Inside a robot's forearm, a motor at the rear must turn a short shaft in the wrist. Your part links the two.

Measure from the floor of the motor's socket. The socket is 30 mm deep and has six straight spline teeth, 2.95 mm wide, on a 9.75 mm bore for a Ø12 shaft. The wrist's shaft begins at 800 mm. A sleeve with the same teeth joins it to yours: it needs a plain Ø12 length from 770 to 780 and splines from there on. Two needle bearings without inner rings, bore 12 and 14 wide, support the shaft at 190 and 624 mm. They sit in a tube of 15 mm bore.

Peak torque is 21 N m, and speed reaches 4,300 rpm in both directions. The space is closed and dry. We build 1,500 robots a year with one each.

The needles run straight on the shaft, so its surface must be hard and ground. Bought ground shafting has both already: saw it to 796 mm, which leaves 2 mm of air at each end, mill the splines and grind the lead-ins.

Six grooves, 3 mm wide and 1.5 deep, leave a 9 mm core. At 21 N m that core sees 147 MPa in shear. Such shafting is hard only about 1 mm deep, so the grooves cut through to softer steel; that yields in shear near 200 MPa, and still carries the peak. The rear grooves are 32 mm long, a little more than the socket needs; the front ones are 18 mm, where the flanks bear just over 30 MPa. Their round ends run out 1.5 mm further, so the plain length for the sleeve is whole only from 770 to 778.5 mm. That still centres it, but falls short of the 780 mm asked for: mill the front grooves 1.5 mm shorter, and let the sleeve's teeth start at 781.5 mm, clear of the round ends. The flanks then bear about 35 MPa.

Whirling is the other risk. Between bearings 434 mm apart, a solid Ø12 bar whirls at about 7,700 rpm, well above 4,300. The shaft has no shoulders or ring grooves, so it slides in from either end. Oil keeps rust off.

The model, in build123d:

```python
"""A6 drive shaft, along z toward the wrist. The floor of the motor's socket is at z = -237."""

import math
from typing import NamedTuple
from build123d import *

UP = (0, 0, 1)
FAR = (0, 1, 0)
STOCK = 4  # on the machined faces of castings
LEAD = 0.8  # lead-in of bores and spigots
CLIPS = {12: (11.5, 1.1, 1, 15.4), 20: (19, 1.3, 1.2, 24.4), 25: (24, 1.3, 1.2, 27.5), 35: (34, 1.6, 1.5, 39)}  # DIN 471, and snap rings SW 25 and SW 35: groove, its width, thickness, outside
SPLINE_COUNT = 6
SPLINE_W = 3
SPLINE_SIZES = {12: (1.5, 9.75), 20: (1.2, 18), 25: (1.5, 22.5), 35: (1.5, 32.5)}  # depth of the shaft's grooves, bore of the hub


class Seat(NamedTuple):
    """A machined round face or bore. Its plane lies on the floor and looks out of the metal; lead is the height of a chamfered mouth."""
    on: Plane
    d: float
    high: float
    inner: float = 0
    lead: float = 0
    at: tuple = ((0, 0),)
    journal: bool = False
    bevel: tuple = (LEAD, LEAD)


class Flat(NamedTuple):
    """A machined pad."""
    on: Plane
    length: float
    width: float
    high: float = STOCK


class Splines(NamedTuple):
    """Splines along z, on a shaft of that diameter."""
    d: float
    low: float
    high: float

    @property
    def depth(self):
        return SPLINE_SIZES[self.d][0]

    @property
    def bore(self):
        return SPLINE_SIZES[self.d][1]


SOCKET_DEPTH = 30
SHAFT_6 = (12, 0, -235, 561)
ENGAGED = 18
SPLINE_SPARE = 2
SHAFT_LEAD = 0.5
KEY_L, KEYS = 20, {12: (4, 4, 2.5), 20: (5, 3, 1.9), 24: (8, 7, 4), 25: (5, 3, 1.9), 32: (10, 8, 5), 35: (5, 3, 1.9)}  # DIN 6885, a smaller low key on 20, 25 and 35 for the tubes' thin walls: width, height, depth in the shaft


def outline(points, plane=Plane.XY, radius=0):
    """A polygon; a third number rounds that corner, or bevels it if negative."""
    with BuildSketch(plane) as sketch:
        with BuildLine():
            Polyline([p[:2] for p in points], close=True)
        make_face()
        for p in points:
            if r := p[2] if len(p) > 2 else radius:
                (fillet if r > 0 else chamfer)(vertices().sort_by_distance((*p[:2], 0))[0], abs(r))
    return sketch.sketch


def turned(points, on=Plane.XY, mode=Mode.ADD):
    """Revolves a section (radius, height) about the plane's normal."""
    return revolve(outline(points, Plane(on.origin, on.x_dir, -on.y_dir)), Axis(on.origin, on.z_dir), mode=mode)


def block(on, length, width, high, radius=0, taper=0, mode=Mode.ADD):
    with BuildSketch(on) as sketch:
        RectangleRounded(length, width, radius) if radius else Rectangle(length, width)
    return extrude(sketch.sketch, high, taper=taper, mode=mode)


def discs(on, d, high, at=((0, 0),), bore=0, mode=Mode.ADD):
    with BuildSketch(on) as sketch:
        with Locations(*at):
            Circle(d / 2)
            if bore:
                Circle(bore / 2, mode=Mode.SUBTRACT)
    return extrude(sketch.sketch, high, mode=mode)


def level(z):
    return Plane.XY.offset(z)


def sleeve_section(bore, d, low, high, lead=0.5):
    return [(bore / 2, low), (d / 2 - lead, low), (d / 2, low + lead), (d / 2, high - lead), (d / 2 - lead, high), (bore / 2, high)]


def cutter(feature):
    """What one seat, pad or hole takes away."""
    with BuildPart() as tool:
        if isinstance(feature, Flat):
            block(Plane.XY, feature.length, feature.width, feature.high + 1, 25)
        elif isinstance(feature, Seat):
            r, top = feature.d / 2, feature.high + 1
            across, deep = feature.bevel
            wide = r + across * (1 + 0.5 / deep)
            mouth = [(r, feature.lead - deep), (wide, feature.lead + 0.5), (wide, top)] if feature.lead else [(r, top)]
            turned([(feature.inner / 2, 0), (r, 0), *mouth, (feature.inner / 2, top)])
        else:
            r, core, end = feature.d / 2, feature.drill / 2, -feature.drilled
            thread = [(core, -feature.depth), (r, -feature.depth)] if feature.tapped else []
            turned([(0, end - core / math.tan(math.radians(59))), (core, end), *thread, (r, 1), (0, 1)])
    return tool.part


def machined(*features):
    tools = [(feature, cutter(feature)) for feature in features]
    add([feature.on.location * Pos(u, v) * tool for feature, tool in tools for u, v in getattr(feature, "at", [(0, 0)])], mode=Mode.SUBTRACT)


def key_face(d, z):
    return Plane((0, d / 2 - KEYS[d][2], z), x_dir=UP, z_dir=FAR)


def key_shape(on, d, length=KEY_L, mode=Mode.ADD):
    with BuildSketch(on) as sketch:
        SlotOverall(length, KEYS[d][0])
    extrude(sketch.sketch, KEYS[d][1], mode=mode)


def splined(s):
    with BuildSketch(*[Plane(Rot(0, 0, 360 * k / SPLINE_COUNT) * Plane((0, s.d / 2 - s.depth, (s.low + s.high) / 2), x_dir=UP, z_dir=FAR).location) for k in range(SPLINE_COUNT)]) as grooves:
        SlotCenterToCenter(s.high - s.low, SPLINE_W)
    extrude(grooves.sketch, s.depth + 1, mode=Mode.SUBTRACT)


class Shaft(NamedTuple):
    """A length of ground shaft along z, with keyways at those heights, splines so long on its two ends, circlip grooves from those heights, and reamed seats and drilled ways in its ends."""
    d: float
    bore: float
    low: float
    high: float
    keys: tuple
    toothed: tuple
    grooves: tuple = ()
    seats: tuple = ()
    ways: tuple = ()

    @property
    def splines(self):
        rear, front = self.toothed
        return [Splines(self.d, low, high) for low, high in ((self.low, self.low + rear), (self.high - front, self.high)) if high > low]


A6_SHAFT = Shaft(*SHAFT_6, (), (SOCKET_DEPTH + SPLINE_SPARE, ENGAGED))
s = A6_SHAFT

with BuildPart() as shaft:
    turned(sleeve_section(s.bore, s.d, s.low, s.high, SHAFT_LEAD))
    for z in s.keys:
        key_shape(key_face(s.d, z), s.d, mode=Mode.SUBTRACT)
    for z in s.grooves:
        discs(level(z), s.d + 2, CLIPS[s.d][1], bore=CLIPS[s.d][0], mode=Mode.SUBTRACT)
    if s.seats:
        machined(*s.seats, *s.ways)
    for teeth in s.splines:
        splined(teeth)

result = shaft.part
```
